Four posts hold a plate of earthing brushes behind a large turning gear. Design the post.

From the steel wall on which it stands to the near face of the brush plate is 272 mm. The posts stand at ±565 and ±100 from the gear's axis, and the gear turns between them with a tip radius of 510. The brush plate is 20 thick and fastened to each post's end with one M12 × 40 screw and a 2.5 mm washer.

Plate, brushes and cables may pull sideways with 600 N on all four together. The brushes must stay square to the ring they run on. Copper-graphite dust is about. Eight posts a year.

Stiffness matters here more than strength. A solid 50 mm bar under its 150 N share bends only 150 × 272³ / (3 × 206,000 × 307,000) = 0.02 mm, far less than sprung brushes would notice.

A post's axis is 574 from the gear's, so 50 mm across leaves 39 mm beside the teeth.

S235 round bar is sawn to 272 and welded straight to the wall, with no foot to machine. The four should be cut at one stop setting, because their equal length is what keeps the plate square.

The free end has one central M12 thread, 25 deep. The screw has 17.5 mm left after plate and washer, so it cannot bottom.

CAD program (build123d, mm):

```python
"""Brush pillar."""

from build123d import *

PITCH = {3: 0.5, 4: 0.7, 5: 0.8, 6: 1, 8: 1.25, 10: 1.5, 12: 1.75, 16: 2, 20: 2.5, 24: 3}  # ISO 261 coarse
FACING = 1  # what grinding takes off the two sides of rolled bar or plate
HEAVY_T = 25
LAYER_T = 25
FACEPLATE_T = 2 * LAYER_T - FACING
FLANGE_T = 80 - FACING
SPINDLE_AT = FACEPLATE_T + FLANGE_T
SLEEVE_L = 67
BARREL_L = 520
BARREL_AT = SPINDLE_AT + SLEEVE_L
STACK_END = BARREL_AT + BARREL_L + SLEEVE_L
HEAD_PLATES_AT = (200, 380, 680)
GEAR_W = 80 - FACING
GROUND_RING = (720, 460, 10)
HOLDER = (60, 85)
HOLDER_GAP = 15
BUS_RING = (740, 540, 6)
PILLAR_D = 50
BRUSH_PLATE_AT = STACK_END + GEAR_W + GROUND_RING[2] + HOLDER_GAP + HOLDER[1] + BUS_RING[2]
LOW = (Align.CENTER, Align.CENTER, Align.MIN)


def level(z):
    return Plane.XY.offset(z)


def holes(d, points=((0, 0),), face=Plane.XY, depth=None):
    """Holes in the part being built: right through, or to a depth below the face."""
    with Locations(*[face.location * Pos(*p) for p in points]):
        Hole(d / 2, depth)


def tapped(d, depth, points, face):
    """Blind threads, with the tap drill three pitches deeper."""
    holes(d, points, face, depth)
    holes(tap_drill(d), points, face, depth + 3 * PITCH[d])


def tap_drill(d):
    return round(d - PITCH[d], 1)


PILLAR_L = BRUSH_PLATE_AT - HEAD_PLATES_AT[2] - HEAVY_T

with BuildPart() as pillar:
    Cylinder(PILLAR_D / 2, PILLAR_L, align=LOW)
    tapped(12, 25, [(0, 0)], level(PILLAR_L))

result = pillar.part
```
